Sixteen 20 mm steel balls lock a robot tool changer when this part, on the end of a 74.9 mm piston rod, chamfered 1.5 mm and tapped with six M5 threads on a 60 mm circle, drives them out through a cage of 115 mm bore and under a 45° shoulder in the tool half. Measured from the rod's end face, the ball centres lie 14 mm toward the tool when open and 2.5 mm behind the face when locked, with 4.5 mm more stroke kept for wear; their radius must grow from 60.3 to 65.56 mm, closing a 0.8 mm gap under an 800 kg tool with 5.9 kN of thrust at 4.5 bar, and the tool must stay held if the air fails. An emergency stop presses the worst-placed ball inward with about 4.4 kN; there is room for 9.9 mm behind the rod's end and 23 mm ahead of it, the balls run in grease at 5 to 80 °C, and the yearly need is 300.

Neither a shallow nor a steep cone alone does this job. At 8° the 5.3 mm of ball travel would take 38 mm of stroke, and only 16.5 mm is there. At 45°, with friction of 0.1, the balls get 5.9 / tan 50.7° = 4.8 kN outward, less than the tool's 7.85 kN weight.

So the cam has four zones. A 45° lead-in throws the balls out. A 10° ramp pushes with 5.9 / tan 15.7° = 21 kN and draws the tool up; from its foot to the locked place the balls close 1.08 mm. A 110.5 mm cylindrical land, 3 mm long, passes them to an 8° cone that wedges them. Without air, the balls can push the cam back only to the land, which has no slope, and the tool sinks 0.3 mm.

It is turned from D2, hardened, and ground on the ramps, which stay unplated. The 75.2 mm socket is 0.3 mm loose on the rod, so the locked balls centre the cam before its six M5 screws are tightened.

CAD program (OpenSCAD, mm):

```openscad
// Cam. z = 0 is the nose face, toward the tool; z points to the piston, and the rod's end face sits at z = 15.

$fn = 180;

CLEAR = 5.5;  // M5
SINK = 10;
SUNK = 0.5;  // heads lie this far under their face
EDGE = 0.5;  // broken edges
ROOT = 1;  // inside corners of hardened pieces
CAM_NOSE = 96;
CAM_CIRCLE = 60;
CAM_ANGLES = [0:60:300];
CAM_M = 5;
CAM_LAND = 110.5;
LAND_FROM = 13;
LAND_TO = 16;
CAM_H = 24;
CAM_SOCKET = 75.2;
CAM_FLOOR = 15;
LOCK_ANGLE = 8;
RAMP_FROM = 9.5;
RAMP_ANGLE = 10;
LOCK_SLOPE = tan(LOCK_ANGLE);
RAMP_R = CAM_LAND / 2 - (LAND_FROM - RAMP_FROM) * tan(RAMP_ANGLE);
LEAD_FROM = RAMP_FROM - RAMP_R + CAM_NOSE / 2;
CAM_TOP_R = CAM_LAND / 2 + (CAM_H - LAND_TO) * LOCK_SLOPE;
CAM_RAMPS = [
    [CAM_NOSE / 2, LEAD_FROM],
    [RAMP_R, RAMP_FROM],
    [CAM_LAND / 2, LAND_FROM],
    [CAM_LAND / 2, LAND_TO],
    [CAM_TOP_R, CAM_H]
];
eps = 0.01;

// Clearance hole and counterbore for a cap screw, upwards from its head's face.
module sink(m, depth) {
    translate([0, 0, -eps])
        cylinder(d = CLEAR, h = depth + 2 * eps);
    translate([0, 0, -eps])
        cylinder(d = SINK, h = m + SUNK + eps);
}

// Half section of the turned piece: [r, z].
module section() {
    polygon(concat(
        [[0, 0], [CAM_NOSE / 2 - EDGE, 0], [CAM_NOSE / 2, EDGE]],
        CAM_RAMPS,
        [[CAM_SOCKET / 2 + EDGE, CAM_H], [CAM_SOCKET / 2, CAM_H - EDGE]],
        [for (a = [0:7.5:90])
            [CAM_SOCKET / 2 - ROOT + ROOT * cos(a), CAM_FLOOR + ROOT - ROOT * sin(a)]],
        [[0, CAM_FLOOR]]
    ));
}

module cam() {
    difference() {
        rotate_extrude()
            section();
        for (a = CAM_ANGLES)
            rotate([0, 0, a])
                translate([CAM_CIRCLE / 2, 0, 0])
                    sink(CAM_M, CAM_FLOOR);
    }
}

cam();
```
